A benchtop robot needs its base closed from below, so that fingers stay off the mains electrics and a 10 ml spill through the deck's slots at x = ±234 and ±245.5 mm runs out again. From the centre of the deck's underside (x right, y to the rear), six M4 pillars end 90 mm down at (±104, −185), (±257, 30) and (±257, 145), corner posts occupy the corners beyond x = ±253 and y = ±198, the deck's edges are at x = ±281 and y = ±226, and the electrics, whose supply gives off about 19 W, hang to 84 mm down behind y = −38. A 22 mm push button, pressed with 5.5 N, sits in the front at x = 206, 41 mm down; at the rear a 31 × 35 mm mains inlet at x = 140, 56 mm down, ending at y = 215.5, and a USB socket at x = −73, 67 mm down, must be reached, and 200 are made a year.

This is a large, shallow tray with many openings, so I laser-cut it from 1.9 mm 5052-H32, fold up four walls at a 2 mm inside radius and powder-coat it. The posts take up the corners, so the walls never meet and need no welding. They stop 0.4 mm short of the posts and of the deck.

The walls stand at x = ±273 and y = ±218 mm, 8 mm inside the deck's edge, so liquid that runs over the edge drips outside them. What falls through the slots lands on the floor, which has fourteen 8 mm drain holes on the inner slots' line, seven a side and 55 mm apart. The floor is flat, and 10 ml of water stands on it about 3 mm deep, in a puddle some 65 mm across, so between drains 110 mm apart it could stay where it falls. At 55 mm, 47 mm is left between their edges, and the puddle reaches at least one, even from the outer slots, where some 60 mm of it lies across the drains' line. Whether all 10 ml then finds them is to be tested.

Air enters through sixteen 50 × 4 mm slots in the floor, 7 mm ahead of the electrics, and leaves through fourteen 40 × 4 mm slots in the rear wall. At 4 mm wide they keep fingers out.

The other two rear openings only give access to the inlet and the USB socket, which are held elsewhere, so the pan drops away without unplugging them inside.

Powder coat under the pillars would insulate the pan from them, and nothing else surely earths this metal that people touch and that encloses mains wiring. So a 12 mm circle round each of the six pillar holes is masked from the coat on the inside, and the pillars stand on bare metal and join the pan to the deck, which is earthed. From the pan to the inlet's earth pin, at most 0.1 Ω is then to be measured.

CAD program (FreeCAD, mm):

```python
"""Base pan. The origin is the centre of its underside, 91.9 mm below the deck's underside, and z points up."""

import FreeCAD as App
import Part
from FreeCAD import Vector

UP = Vector(0, 0, 1)
SIDES = (-1, 1)
CLEAR = {2.5: 2.9, 3: 3.4, 4: 4.5, 8: 9}
NEST_PITCH = 104
POST_X = 272
POST_Y = 217
POST_FLAT = 19
INNER_X = POST_X - POST_FLAT
INNER_Y = POST_Y - POST_FLAT
DECK_T = 12.7
DECK_Z = 135
UNDER = DECK_Z - DECK_T
PAN_W, PAN_L, PAN_T, PAN_BEND, PAN_GAP, PILLAR_L = 546, 436, 1.9, 2, 0.4, 90
FLOOR_Z, PAN_H = UNDER - PILLAR_L, PILLAR_L + PAN_T - PAN_GAP
PAN_Z = FLOOR_Z - PAN_T
BUTTON_X = 206
BUTTON_Z = 81
CHASSIS_DROP = 80
CHASSIS_Z = UNDER - CHASSIS_DROP
INLET_X = 140
INLET_Z = 66
BOARD_X = -115
BOARD_Y = 167.5
BOARD_T = 1.6
BOARD_LIFT = 8
USB_X = 42
UPRIGHT_X = 231
WEB_T = 6


def grid(dx, dy, nx=2, ny=2):
    return [((i - (nx - 1) / 2) * dx, (j - (ny - 1) / 2) * dy) for j in range(ny) for i in range(nx)]


BOARD = Vector(BOARD_X, BOARD_Y, CHASSIS_Z - PAN_T + BOARD_LIFT)
# The pillars earth the pan: inside, a 12 mm circle round each of their holes is masked from the powder coat
PILLARS = [(s * x, y) for x, y in ((NEST_PITCH, -185), (257, 30), (257, 145)) for s in SIDES]


def block(a, reach, z, r):
    """A block from z up to the pan's rim, a to each side in x, with its long bottom edges rounded."""
    box = Part.makeBox(2 * a, 2 * reach, PAN_H - z, Vector(-a, -reach, z))
    edges = [e for e in box.Edges if abs(e.CenterOfMass.z - z) < 1e-6 and abs(e.CenterOfMass.y) < 1e-6]
    return box.makeFillet(r, edges)


def channel(a, reach):
    """A bent sheet along y: the floor and two walls."""
    outer = block(a, reach, 0, PAN_BEND + PAN_T)
    return outer.cut(block(a - PAN_T, reach, PAN_T, PAN_BEND))


def punch(places, d):
    """A round face at each of the places."""
    return [Part.Face(Part.Wire(Part.makeCircle(d / 2, Vector(x, y, 0)))) for x, y in places]


def rounded(centres, r):
    """A face around equal arcs about the centres, counter-clockwise from +x."""
    step = 360 / len(centres)
    arcs = [Part.makeCircle(r, Vector(x, y, 0), UP, i * step, (i + 1) * step) for i, (x, y) in enumerate(centres)]
    sides = [Part.makeLine(a.Vertexes[-1].Point, b.Vertexes[0].Point) for a, b in zip(arcs, arcs[1:] + arcs[:1])]
    return Part.Face(Part.Wire([e for pair in zip(arcs, sides) for e in pair]))


def slot(x, y, length, width):
    v = (length - width) / 2
    return rounded([(x, y + v), (x, y - v)], width / 2)


def window(x, y, width, height, r):
    u, v = width / 2 - r, height / 2 - r
    return rounded([(x + u, y + v), (x - u, y + v), (x - u, y - v), (x + u, y - v)], r)


def pan_openings():
    """Cut-outs of the floor (x, y), and of the front and rear walls (x, height)."""
    # screws, drains under the deck's slots, and vents
    floor = punch(PILLARS, CLEAR[4]) + punch(grid(2 * UPRIGHT_X + WEB_T, 55, ny=7), 8)
    floor += [slot(x, y - 70, 50, 4) for x, y in grid(12, 0, 16, 1)]
    front = punch([(BUTTON_X, BUTTON_Z - PAN_Z)], 2 * 11.2)
    rear = [
        window(INLET_X, INLET_Z - PAN_Z, 31, 35, 2),
        window(BOARD_X + USB_X, BOARD.z - PAN_Z + BOARD_T + 5.5, 15, 13.5, 1),
    ]
    rear += [slot(x, y + 55, 40, 4) for x, y in grid(12, 0, 14, 1)]
    return floor, front, rear


def upright(face):
    """Turns a face from XY to XZ."""
    return face.rotated(Vector(0, 0, 0), Vector(1, 0, 0), 90)


floor, front, rear = pan_openings()
across = channel(PAN_W / 2, INNER_Y - PAN_GAP)
along = channel(PAN_L / 2, INNER_X - PAN_GAP).rotated(Vector(0, 0, 0), UP, 90)
pan = across.fuse(along).removeSplitter()

cutters = [f.extrude(Vector(0, 0, PAN_T)) for f in floor]
cutters += [upright(f).extrude(Vector(0, -PAN_L, 0)) for f in front]
cutters += [upright(f).extrude(Vector(0, PAN_L, 0)) for f in rear]

result = pan.cut(cutters)
Part.show(result)
```
